- Joins a front and a rear leg at the end of a welded machine bed.
- The legs are 80 mm square, with 840 mm between their facing sides. The rail is welded to both and lies flush with them on both sides.
- Two positions at the bottom, centred 140 mm above the floor, and one at the top, centred at 460 mm.
- Sheet panels and the bed's floor are welded along it.
- The top one carries the edge of a stand's seat, centred 635 mm from its front end: up to 3 kN, up or down.
- Painted workshop machine; both ends are closed by the legs.
- 180 a year.

Flush faces on 80 mm legs ask for an 80 mm square section, and a closed tube also resists the bed's twist. I saw it from S235 box tube to 840 mm, square at both ends.

The wall is the free choice. With the ends taken as simply supported, 3 kN at 635 mm gives 3,000 × 635 × 205/840 = 465 N m. With a 5 mm wall and rounded corners the section modulus is 34,200 mm³, so the stress is 14 MPa. The wall is there for welding to sheet and plate without burning through, not for strength.

The legs seal both ends, and hot air would blow out through the last of the weld. A 4.5 mm vent in the underside, 80 mm from the middle, lets it escape and stays out of sight. All three rails are the same piece.

The model, in CadQuery:

```python
"""Side rail."""

import cadquery as cq

BED_W = 1000
TUBE, TUBE_WALL, TUBE_R = 80, 5, 6
CROSS_L = BED_W - 2 * TUBE


def box_tube(w, h, wall, r, length):
    outer = cq.Workplane("XY").box(length, w, h).edges("|X").fillet(r)
    inner = (
        cq.Workplane("XY")
        .box(length, w - 2 * wall, h - 2 * wall)
        .edges("|X")
        .fillet(r - wall)
    )
    return outer.cut(inner)


def bed_rail(length):
    """A frame tube along x, with a vent hole underneath."""
    vent = (
        cq.Workplane("XY", origin=(TUBE, 0, -TUBE / 2))
        .circle(4.5 / 2)
        .extrude(TUBE_WALL)
    )
    return box_tube(TUBE, TUBE, TUBE_WALL, TUBE_R, length).cut(vent)


result = bed_rail(CROSS_L)
```
